Two of these blocks hang a machine's base frame from a fixed horizontal shaft of 50 mm diameter; four are needed a year. Measured from the block's inner end, the frame offers a flat pad 88 mm long and 126 mm wide, 46 mm below the shaft's axis, with M8 threads at 14, 44 and 74 mm, 54 mm to each side; their washers are 16 mm across. An H311 adapter sleeve takes up the play on the shaft: 1:12 taper, 55 mm at the block's outer end, reaching 32 mm inside, with a 75 mm nut outside. A 12 × 80 mm dowel, 26 mm from the inner end, enters from the pad's side through the shaft and fixes the angle. Each block carries 1.45 kN downward and 31 N m about the shaft, indoors.

The block must grip the shaft without play, fix its angle and hold a frame below it.

It is milled from S235: a crown of 40 mm radius round the shaft, on a foot 126 mm wide and 11 mm thick. The 6 mm blends end 46 mm from the middle, exactly where the 16 mm washers begin. Half the load, and the 287 N that the 31 N m adds on one side, bend the foot on a 14 mm lever with about 8 MPa.

The taper is 36 mm long, 4 mm more than the sleeve reaches. Behind it the bore opens to 60 mm, so the sleeve's thick end, 57.7 mm, can enter from the inner side.

The dowel's hole is reamed from below: 16 mm of metal under the bore, then 5 mm into the crown. It ends blind, and the pad shuts the dowel in. The hole is 81 mm deep, because an 80 mm dowel may be up to 0.75 mm longer: in a hole of 80 mm it would hold the foot off the pad. The longest dowel still has 0.25 mm to spare, and 5 mm of the crown stays above the hole.

CAD program (build123d, mm):

```python
"""Hanger. The shaft runs along z, the foot lies at -y."""

from build123d import *

FOOT_Z = 700  # height above the floor of the joints of the legs that stand on the frame
CLEAR = {2.5: 2.9, 3: 3.4, 4: 4.5, 5: 5.5, 6: 6.6, 8: 9}
LEAD_IN = 0.5  # chamfer at the mouth of the dowel's hole
SEAT_H = 56  # from those joints down to the level of the pad's top
PAD_T = 18
BASE_TOP = FOOT_Z - SEAT_H - PAD_T
SHAFT_Z = 690
HANGER_L = 88
HANGER_R = 40
HANGER_HALF = 63
HANGER_FOOT = 11
HANGER_BLEND = 6
HANGER_EDGE = 1
HANGER_DROP = SHAFT_Z - BASE_TOP - PAD_T
HANGER_BOLT, HANGER_BOLTS = 8, [(x, y) for x in (14, 44, 74) for y in (-54, 54)]
HANGER_PIN, HANGER_PIN_L, HANGER_PIN_X = 12, 80, 26  # up through foot and shaft into the crown; the pad shuts it in
HANGER_PIN_ROOM = 1  # the hole is this much deeper, since a dowel may be 0.75 longer than its nominal length
HANGER_BORE, TAPER_L, TAPER = 60, 36, 1 / 12  # seat of the H311 adapter sleeve
SLEEVE_MOUTH = 55
DOWN = (Align.CENTER, Align.CENTER, Align.MAX)


def facing(origin, normal):
    return Plane(origin, z_dir=normal).location


def blind_hole(d, depth):
    Cylinder(d / 2, depth, align=DOWN, mode=Mode.SUBTRACT)


def seat(d, depth):
    """A bore with its lead-in."""
    Cone(d / 2, d / 2 + LEAD_IN, LEAD_IN, align=DOWN, mode=Mode.SUBTRACT)
    blind_hole(d, depth)


def section(points):
    """Half of a turned piece, as (radius, z) points."""
    with BuildSketch(Plane.XZ) as sketch:
        Polygon(*points, align=None)
    return sketch.sketch


def hanger_outline(blend=HANGER_BLEND):
    foot = HANGER_FOOT - HANGER_DROP
    with BuildSketch() as sketch:
        with BuildLine():
            Polyline((HANGER_R, 0), (HANGER_R, foot), (HANGER_HALF, foot), (HANGER_HALF, -HANGER_DROP), (-HANGER_HALF, -HANGER_DROP), (-HANGER_HALF, foot), (-HANGER_R, foot), (-HANGER_R, 0))
            ThreePointArc((-HANGER_R, 0), (0, HANGER_R), (HANGER_R, 0))
        make_face()
        fillet([v for v in sketch.vertices() if abs(v.X) < HANGER_R + 0.01 and v.Y < -1], blend)
    return sketch.sketch


TAPER_D = SLEEVE_MOUTH + TAPER * TAPER_L
HANGER_INSIDE = [(HANGER_BORE / 2, 0), (HANGER_BORE / 2, HANGER_L - TAPER_L), (TAPER_D / 2, HANGER_L - TAPER_L), (SLEEVE_MOUTH / 2, HANGER_L)]

with BuildPart() as hanger:
    extrude(hanger_outline(), amount=HANGER_L, dir=(0, 0, 1))
    chamfer(hanger.edges().filter_by(Plane.XY), HANGER_EDGE)
    revolve(section([(0, 0), *HANGER_INSIDE, (0, HANGER_L)]), Axis.Z, mode=Mode.SUBTRACT)
    with Locations(*[facing((y, HANGER_FOOT - HANGER_DROP, x), (0, 1, 0)) for x, y in HANGER_BOLTS]):
        blind_hole(CLEAR[HANGER_BOLT], HANGER_FOOT)
    with Locations(facing((0, -HANGER_DROP, HANGER_PIN_X), (0, -1, 0))):
        seat(HANGER_PIN, HANGER_PIN_L + HANGER_PIN_ROOM)

result = hanger.part
```
